A toy blows cold mist from a vibrating disc. It needs a small vessel that holds the water, seats the disc and is filled from the belly.

Datum: middle plane x = 0, floor of the vessel z = 0, rear weld plane y = 0, forward positive.

- At least 3 mL of water.
- A flat ABS lid, 24 x 34 mm, is put on with its face at y = 0 and welded by ultrasound; its weld ridge, 0.3 mm high, melts against the vessel's rim at y = 0.3, and the lid sinks onto it. It carries a wick to the disc and, at z = 28, a 2 mm vent whose membrane lets air in and no water out.
- Disc in a silicone ring, 20 mm across and 3.5 mm thick, centred at x = 0, z = 15, with its seat at y = 9.5. It must be squeezed by about a seventh. Two leads leave at the top.
- A flat clamp presses on the ring, with screw holes 8.4 mm to each side of its centre and 10 mm above and below.
- Filler: through an 8.5 mm hole in the ABS belly wall, z = -2 to 0, at x = -6, y = 4.8. A 6.8 mm rubber plug seals in it; a thumb pushes it home.
- Leads cross at z = 36.
- 100,000 a year.

Lid and belly are ABS, so the tank is too: it welds to the one and cements to the other. It is a moulded box open at the rear, 24 x 34 mm, with 1.5 mm walls. Inside, once the lid has sunk to the rim, 21 x 31 x 7.7 mm makes 5.0 mL; wick, ribs and bosses leave about 4.4.

On the front stands a round seat, 20.4 mm in bore and 3 mm deep. When the clamp meets its rim, the 3.5 mm ring is squeezed to 3 mm, so the seal does not depend on how hard the screws are driven. A notch at the top lets the leads out, and a 9 mm opening brings water to the disc.

The screw bosses reach into the tank, but their pilot holes end 1 mm short of the water.

An 8.4 mm neck, 2 mm long, fits the belly's hole and is cemented there. That seals the filler from the inside of the toy and lets the belly take the thumb's push. Its 6 mm bore squeezes the plug by 12%, and one side core forms the neck inside and out.

The part in CadQuery (millimetres):

```python
"""Water tank, with y up and z forward: the brief's datum lies at x = 0, y = 11, z = 26.5. FILL_AT and the names in _Y and _Z count y backward and z up, as the toy does.

Its neck is cemented into the hole in the belly: that seals the filler from the inside of the toy, and takes the push on the plug."""

import math
import cadquery as cq

WALL = 1.5
DRAFT = 1.0
RIB_DRAFT = 0.6
LEAD_IN = 0.3
PILOT_D = 1.75
BOSS_D = 4.4
MOUTH_Z = 26
TANK_HALF, TANK_Y, TANK_Z = 12, (-36, -26.5), (11, 45)
WELD_RIDGE = 0.3
RING_D = 20
SEAT_DEPTH = 3
SEAT_WALL = 1.4
CLAMP_X = 8.4
CLAMP_Z = 10
CLAMP_SCREWS = [(side * CLAMP_X, MOUTH_Z + way * CLAMP_Z) for side in (1, -1) for way in (1, -1)]
FILL_AT, FILL_D, FILL_NECK_D = (-6, -31.3), 6, 8.4  # wide enough for the air to leave beside the water
RECESS_Z = 9

TANK_FRONT, TANK_BACK = -TANK_Y[0], -TANK_Y[1]
TANK_RIM = TANK_BACK + WELD_RIDGE
MOUTH = (0, MOUTH_Z)
SEAT_TOP = TANK_FRONT + SEAT_DEPTH


def prism(width, height, r, z0, z1):
    """The rounded outline at z0, drawn to z1, where the draft has made it smaller."""
    return (
        cq.Workplane("XY", origin=(0, sum(TANK_Z) / 2, z0))
        .placeSketch(cq.Sketch().rect(width, height).vertices().fillet(r))
        .extrude(z1 - z0, taper=RIB_DRAFT)
    )


def stud(points, d, z0, z1):
    """Rounds of diameter d from z0 to z1."""
    return cq.Workplane("XY", origin=(0, 0, z0)).pushPoints(points).circle(d / 2).extrude(z1 - z0)


def drafted_stud(points, d, z0, z1, draft):
    """Rounds of diameter d at z0, drawn to z1; a negative draft widens them."""
    h = abs(z1 - z0)
    cone = cq.Solid.makeCone(
        d / 2, d / 2 - h * math.tan(math.radians(draft)), h, cq.Vector(0, 0, 0), cq.Vector(0, 0, math.copysign(1, z1 - z0))
    )
    return (
        cq.Workplane("XY", origin=(0, 0, z0))
        .pushPoints(points)
        .eachpoint(lambda loc: cone.moved(loc), useLocalCoordinates=True)
    )


def at_filler(d, z0, z1):
    return cq.Workplane("XZ", origin=(FILL_AT[0], z0, -FILL_AT[1])).circle(d / 2).extrude(z0 - z1)


height = TANK_Z[1] - TANK_Z[0]
tank = prism(2 * TANK_HALF, height, 2.5, TANK_RIM, TANK_FRONT)
tank = tank.cut(prism(2 * (TANK_HALF - WALL), height - 2 * WALL, 1, TANK_BACK, TANK_FRONT - WALL))

# seat, clamp bosses and filler neck
tank = (
    tank.union(stud([MOUTH], RING_D + 2 * SEAT_WALL, TANK_FRONT - 0.5, SEAT_TOP))
    .union(stud(CLAMP_SCREWS, BOSS_D, TANK_FRONT - 0.5, SEAT_TOP))
    .union(drafted_stud(CLAMP_SCREWS, BOSS_D, SEAT_TOP - 6.2, TANK_FRONT - 1, -DRAFT))
    .union(at_filler(FILL_NECK_D, RECESS_Z, TANK_Z[0] + 0.5))
)

# mouth, with a lead-in
tank = (
    tank.cut(stud([MOUTH], RING_D + 0.4, TANK_FRONT, SEAT_TOP))
    .faces(">Z")
    .edges(cq.selectors.RadiusNthSelector(1))
    .chamfer(LEAD_IN)
    .cut(stud([MOUTH], 9, TANK_BACK, SEAT_TOP))
)

# notch in the seat's wall
tank = tank.cut(
    cq.Workplane("XY", origin=(-0.5, MOUTH_Z + 9, TANK_FRONT + 0.6)).box(4, 4, SEAT_DEPTH - 0.6, centered=False)
)

# fill hole, with a lead-in
tank = (
    tank.cut(at_filler(FILL_D, RECESS_Z, TANK_Z[0] + WALL + 0.5))
    .faces("<Y")
    .edges(cq.selectors.RadiusNthSelector(0))
    .chamfer(LEAD_IN)
)

# cored holes for the tapping screws
tank = tank.cut(drafted_stud(CLAMP_SCREWS, PILOT_D, SEAT_TOP, SEAT_TOP - 5.2, RIB_DRAFT))

result = tank
```
